Grippers are changed often on this robot, so its last part must offer a standard, hard-wearing face.

Heights are from the output face of the last gearbox, outwards.

- Tool side: ISO 9409-1-50-4-M6 at 17 mm. That is rim 63 h8, recess 31.5 H7, four M6 on a 50 circle and a 6 H7 dowel hole on the same circle. Tool spigots are up to 5.5 long.
- Gearbox output: 50 mm across, six M5 threads on a 22 circle, a 4 mm dowel at radius 20 that stands out 6 mm. Its fixed case begins 9 mm below the output face.
- Torque up to 70 N m; load 20 kg, centred up to 100 mm beyond the tool face.
- A gauge pin of 4 mm must find the zero position from the side, at 9 mm, opposite the gearbox dowel. The tool's dowel lies a quarter turn anticlockwise from the gearbox dowel, seen from the tool.
- Splash water, indoors. 400 a year.

The standard fixes the outside, and nearly all of it is round, so I turn it. 42CrMo4 keeps the M6 threads and the recess sound through many tool changes. Blackening doesn't build up on the fits, but it keeps splashes from rusting the steel only while it is oiled, so the flange must be kept oiled.

The gearbox screws have to hide under the tool. On a 22 circle their 8.5 mm heads reach 30.5 across, just inside the 31.5 recess. I make the recess 11 deep: 5 for the heads and 6 for the tool's spigot. That leaves a 6 mm floor to clamp. Six M5 screws of class 12.9 hold about 90 N m by friction, above the 70 needed.

At the back a rim reaches 3 mm over the gearbox hub and centres the flange, with 6 mm still clear of the fixed case. Since the hub centres it, the dowel only has to set the angle. It gets a radial slot, 0.02 wider than the pin and 0.5 longer each way, so the two can't fight. A blind 4 mm hole in the rim takes the gauge.

The model, in FreeCAD:

```python
"""Tool flange. The gearbox's output face, from which the brief counts heights, is z = 16 here, and the tool side looks along +Z."""

import math
import FreeCAD as App
import Part
from FreeCAD import Vector

FLANGE_X = 105
PITCH = {3: 0.5, 4: 0.7, 5: 0.8, 6: 1.0, 8: 1.25, 10: 1.5, 12: 1.75, 16: 2.0}
TAP_DRILL = {3: 2.5, 4: 3.3, 5: 4.2, 6: 5.0, 8: 6.8, 10: 8.5, 12: 10.2, 16: 14.0}
CLEARANCE = {3: 3.4, 4: 4.5, 5: 5.5, 6: 6.6, 8: 9.0, 10: 11.0, 12: 13.5, 16: 18.0}
DRILL_POINT = 0.3  # height of a 118 degree point, in diameters
LEAD = 0.5  # lead-in chamfer
DOWEL_SLOT_SIDE, DOWEL_SLOT_PLAY = 0.02, 0.5  # a dowel's slot is this much wider than the dowel, and this much longer each way
OVER = 1  # how far cutting tools reach out of the metal


def polar(r, degrees):
    return r * math.cos(math.radians(degrees)), r * math.sin(math.radians(degrees))


def ring_of(d, count, start=0):
    return tuple(polar(d / 2, start + 360 * k / count) for k in range(count))


def turned(*profile):
    """Revolves (diameter, height) about Z."""
    points = [Vector(d / 2, 0, z) for d, z in profile]
    section = Part.Face(Part.makePolygon(points + points[:1]))
    return section.revolve(Vector(0, 0, 0), Vector(0, 0, 1), 360)


def hole(d, depth, kind):
    """A blind hole down from z = 0. kind: ream, tap, or gauge (reamed to the bottom)"""
    drill = TAP_DRILL[d] if kind == "tap" else d - 0.2
    # Depth of the drill's full diameter
    drilled = depth + {"gauge": 0, "ream": 1.5, "tap": 2.5 * PITCH[d]}[kind]
    core = [(drill, -depth), (drill, -drilled)] if drilled > depth else []
    return turned((0, OVER), (d, OVER), (d, -depth), *core, (0, -drilled - DRILL_POINT * drill))


def radial_slot(x, d, z, depth):
    """In place of a dowel's hole. It is radial, so that the dowel clocks the piece and doesn't fight its pilot."""
    r = (d + DOWEL_SLOT_SIDE) / 2
    inner, outer = x - DOWEL_SLOT_PLAY, x + DOWEL_SLOT_PLAY
    a, b = Vector(inner, r, z), Vector(inner, -r, z)
    c, e = Vector(outer, -r, z), Vector(outer, r, z)
    wire = Part.Wire([
        Part.Arc(a, Vector(inner - r, 0, z), b).toShape(),
        Part.LineSegment(b, c).toShape(),
        Part.Arc(c, Vector(outer + r, 0, z), e).toShape(),
        Part.LineSegment(e, a).toShape(),
    ])
    return Part.Face(wire).extrude(Vector(0, 0, depth))


J6_HUB, J6_OUT = 50, 16  # the reducer's hub diameter and output face

NOSE_X = 72
FLANGE_D, FLANGE_RECESS, FLANGE_RECESS_DEPTH, FLANGE_PILOT = 63, 31.5, 11, 3  # ISO 9409-1-50-4-M6
J6_HUB_SCREWS, J6_HUB_SCREW_SIZE = ring_of(22, 6), 5  # friction holds 90 N m
J6_DOWEL_X, J6_DOWEL_D, J6_DOWEL_LENGTH = 20, 4, 12
TOOL_SCREWS, TOOL_SCREW_SIZE, TOOL_SCREW_LENGTH, TOOL_SCREW_GRIP = ring_of(50, 4, 45), 6, 35, 27
TOOL_DOWEL_Y, TOOL_DOWEL_D, TOOL_DOWEL_LENGTH, TOOL_DOWEL_DEEPER = 25, 6, 12, 2  # the spigot centres the tool before the dowel meets its slot
FLANGE_Z1 = FLANGE_X - NOSE_X
FLANGE_FLOOR = FLANGE_Z1 - FLANGE_RECESS_DEPTH
TOOL_FLANGE = (
    (J6_HUB + 1, J6_OUT - FLANGE_PILOT),
    (FLANGE_D, J6_OUT - FLANGE_PILOT),
    (FLANGE_D, FLANGE_Z1 - LEAD),
    (FLANGE_D - 1, FLANGE_Z1),
    (FLANGE_RECESS + 1, FLANGE_Z1),
    (FLANGE_RECESS, FLANGE_Z1 - LEAD),
    (FLANGE_RECESS, FLANGE_FLOOR),
    (12, FLANGE_FLOOR),
    (12, J6_OUT),
    (J6_HUB, J6_OUT),
    (J6_HUB, J6_OUT - FLANGE_PILOT + LEAD),
)

cutters = []

for x, y in J6_HUB_SCREWS:
    cutters.append(Part.makeCylinder(CLEARANCE[J6_HUB_SCREW_SIZE] / 2, FLANGE_FLOOR - J6_OUT + 2 * OVER, Vector(x, y, J6_OUT - OVER)))

tapped = hole(TOOL_SCREW_SIZE, math.ceil(TOOL_SCREW_LENGTH - TOOL_SCREW_GRIP + 1.6 * PITCH[TOOL_SCREW_SIZE]), "tap")
for x, y in TOOL_SCREWS:
    cutters.append(tapped.translated(Vector(x, y, FLANGE_Z1)))

reamed = hole(TOOL_DOWEL_D, TOOL_DOWEL_LENGTH / 2 + TOOL_DOWEL_DEEPER, "ream")
cutters.append(reamed.translated(Vector(0, TOOL_DOWEL_Y, FLANGE_Z1)))

# One of two holes, on either side of a joint, that take a two-pin gauge only when the axis is at zero
zero_place = App.Placement(Vector(-FLANGE_D / 2, 0, FLANGE_Z1 - 8), App.Rotation(Vector(0, 1, 0), -90))
cutters.append(hole(4, 5, "gauge").transformed(zero_place.toMatrix()))

cutters.append(radial_slot(J6_DOWEL_X, J6_DOWEL_D, J6_OUT, J6_DOWEL_LENGTH / 2 + 1))

flange = turned(*TOOL_FLANGE).cut(cutters)

# Lead-in around the mouth of the dowel's slot
slot_mouth = [
    e for e in flange.Edges
    if abs(e.BoundBox.ZMin - J6_OUT) < 0.01
    and abs(e.BoundBox.ZMax - J6_OUT) < 0.01
    and e.BoundBox.XMin > J6_DOWEL_X - J6_DOWEL_D
]
result = flange.makeChamfer(LEAD, slot_mouth)
Part.show(result)
```
